We need a plain bearing for each side of the first rotor in a vacuum pump; 4,800 a year.

It sits in a 26 mm bore in grey iron. Measure from the rotor's running face: one seat is a wall 24 thick with a second rotor behind it, the other a blind pocket 26 deep. The bearing may touch neither rotor. The journal is nitrided steel, 19.95 across, with a groove 3 wide centred 7 from the face.

Oil at 1.6 bar arrives through a radial duct 16 from the face. Another duct, 60° round from it and 7 from the face, must take oil away from the journal's groove before it reaches the vacuum. Load is 300 N radial at 1,720 rpm, about square to the feed duct and on the side away from the drain, with oil up to 90 °C.

At 300 N the bearing is lightly loaded. It is 23 long, and less the chamfers and the journal's groove about 19 carries: 300 / (20 × 19) = 0.8 MPa, at 1.8 m/s. Tin bronze CuSn12 with pressure oil suits that, turned from bar.

The length leaves 0.5 to each face of the 24 mm wall, so no rotor can rub on it. The outside is 26.04 for a press fit of 0.04. Pressing closes the bore by about 0.03, so I turn it to 20.03 and get 0.05 of running clearance.

Feed and drain come from different angles. Each therefore gets a groove round the outside, 2 wide and 1 deep, with one 3 mm hole through to the journal. Oil gets to the holes at any angle, but the fitter must press the bush in with them in line with the feed duct. Under the load the film averages 8 bar, and 1.6 bar can't feed a hole there. The grooves lie 6.5 and 15.5 from the end, which puts them over the ducts at 7 and 16. All end edges have 0.4 chamfers to lead the bush and the shaft in.

The part in OpenSCAD (millimetres):

```openscad
// Bush. z = 0 is its end toward the first rotor, SET_BACK behind the running face.

$fn = 96;

TIGHT = 0.04;
BUSH_CLOSES = 0.03;  // a bush's bore closes as it is pressed in
GROOVE_W = 3.3;
MIDDLE = 24;
BUSH_D = 26;
SET_BACK = 0.5;
JOURNAL = 20;
// both from the first rotor's running face; the drain takes the oil away before it reaches the vacuum
BUSH_DRAIN = 7;
BUSH_FEED = 16;
OIL_HOLE = 3;
OIL_RING_W = 2;
OIL_RING_H = 1;
CHAMFER = 0.4;
eps = 0.01;


module ring_groove(d, depth) {
    difference() {
        cylinder(r = d / 2 + GROOVE_W, h = depth);
        translate([0, 0, -eps])
            cylinder(d = d, h = depth + 2 * eps);
    }
}


// A tube with all four of its rims chamfered.
module tube(outer, inner, length, c) {
    ro = outer / 2;
    ri = inner / 2;
    rotate_extrude()
        polygon([
            [ri + c, 0], [ro - c, 0], [ro, c], [ro, length - c],
            [ro - c, length], [ri + c, length], [ri, length - c], [ri, c]
        ]);
}


module make_bush(seat, journal, length, oil) {
    difference() {
        tube(seat + TIGHT, journal + BUSH_CLOSES, length, CHAMFER);
        for (z = oil) {
            translate([0, 0, z - OIL_RING_W / 2])
                ring_groove(seat - 2 * OIL_RING_H, OIL_RING_W);
            // through the wall on the +y side only
            translate([0, seat, z])
                rotate([90, 0, 0])
                    cylinder(d = OIL_HOLE, h = seat);
        }
    }
}


make_bush(BUSH_D, JOURNAL, MIDDLE - 2 * SET_BACK, [BUSH_DRAIN - SET_BACK, BUSH_FEED - SET_BACK]);
```
